Where a camera head hangs from its boom, this ring limits the swing to 90° each way and is one face of the friction joint. It turns with a 30 mm journal that ends in a 24 mm square, with one flat only 11 mm from the axis; the journal ends 5 mm beyond the fixed acetal washer on which the ring rubs. A 30 mm steel washer presses the ring with 254 N and must not touch the journal. All this lies in a 43 mm bore, with 8 mm of height for the ring. A hardened 6 mm dowel, 21.6 mm from the axis, reaches 6 mm past the acetal; with the head straight it stands opposite the odd flat. A shove on the grip puts 15 N m on the stop. 200 a year.

The ring must be thicker than 5 mm, or the washer would land on the journal and the drag would vanish. I take 6 mm, which also uses the dowel's full length.

Laser-cut wear plate gives a hard face for the acetal to rub on, and ends that a hardened dowel won't dent. The stop's load is modest: 15 / 0.0216 = 0.7 kN.

The outside is 42.4 mm, 0.3 mm clear of the bore all round. An arc-shaped recess in the rim, 6.4 mm wide, lets the dowel pass, and its round ends meet the dowel at 90° each way. At least 3 mm of steel remains between the recess and the socket.

The socket follows the journal's square with 0.1 mm of play on each flat. Because one flat is nearer the axis, the ring goes on in one position only, and the swing can't be set off centre.

The part in build123d (millimetres):

```python
"""Head stop ring."""

import math
from functools import cache
from build123d import *

JOURNAL_D = 30
CHAMBER_D = 43
HEAD_SWING = 90
RING_T = 6
DOWEL_D = 6
CUT_PLAY = 0.2
SQUARE_W, SQUARE_ODD, SQUARE_PLAY = 24, 11, 0.1  # the square on a journal; one flat lies nearer the axis, so that the ring fits one way only


def sin(angle):
    return math.sin(math.radians(angle))


def cos(angle):
    return math.cos(math.radians(angle))


def tan(angle):
    return math.tan(math.radians(angle))


def oblong(x0, x1, y0, y1, r=0):
    return [(x0, y0, r), (x1, y0, r), (x1, y1, r), (x0, y1, r)]


def round_about(r, angles):
    return [(r * cos(a), r * sin(a)) for a in angles]


def corner(points, k, closed=True):
    """A corner, its radius, the directions into and out of it, and its turn to the left in degrees."""
    p = Vector(*points[k][:2])
    into = (p - Vector(*points[k - 1][:2])).normalized() if closed or k else None
    out = (Vector(*points[(k + 1) % len(points)][:2]) - p).normalized() if closed or k < len(points) - 1 else into
    into = out if into is None else into
    return p, points[k][2] if len(points[k]) > 2 else 0, into, out, math.degrees(math.atan2(into.cross(out).Z, into.dot(out)))


def inset(points, by, closed=True):
    """The outline moved inward (to its left); the radii follow."""
    moved = []
    for k in range(len(points)):
        p, r, into, out, turn = corner(points, k, closed)
        q = p + Vector(0, 0, 1).cross(into + out).normalized() * (by / cos(turn / 2))
        moved.append((q.X, q.Y, r and max(r - by * math.copysign(1, turn), 0.5)))
    return moved


def rounded(points, closed=True):
    """The lines and arcs of an outline."""
    ends, edges = [], []
    for k in range(len(points)):
        p, r, into, out, turn = corner(points, k, closed)
        back = r * tan(abs(turn) / 2)
        ends.append((p - into * back, p + out * back, into))
    for k, (a, b, into) in enumerate(ends):
        if (b - a).length > 1e-6:
            edges.append(Edge.make_tangent_arc(a, into, b))
        if (closed or k < len(ends) - 1) and ((onward := ends[(k + 1) % len(ends)][0]) - b).length > 1e-6:
            edges.append(Edge.make_line(b, onward))
    return Wire(edges)


def outline(points, plane=Plane.XY):
    with BuildSketch(plane) as sketch:
        add(Face(rounded(points)))
    return sketch.sketch


CUT, KEEP = Mode.SUBTRACT, Mode.INTERSECT
JOURNAL_SQUARE = oblong(-SQUARE_W / 2, SQUARE_ODD, -SQUARE_W / 2, SQUARE_W / 2)
STOP_R = CHAMBER_D / 2 + 0.1


def stop_ring(swing):
    """The odd flat and the lug lie toward +x; with the swivel straight the dowel stands at -x."""
    reach = swing - math.degrees(CUT_PLAY / STOP_R)
    with BuildSketch() as socket:
        Circle(JOURNAL_D / 2 + CUT_PLAY)
        add(outline(inset(JOURNAL_SQUARE, -SQUARE_PLAY)), mode=KEEP)
    with BuildPart() as stop:
        with BuildSketch():
            Circle(CHAMBER_D / 2 - 0.3)
            SlotArc(Edge.make_three_point_arc(*round_about(STOP_R, (180 - reach, 180, 180 + reach))), DOWEL_D + 2 * CUT_PLAY, mode=CUT)
            add(socket.sketch, mode=CUT)
        extrude(amount=RING_T)
    return stop.part


@cache
def make_head_stop_ring():
    return stop_ring(HEAD_SWING)


result = make_head_stop_ring()
```
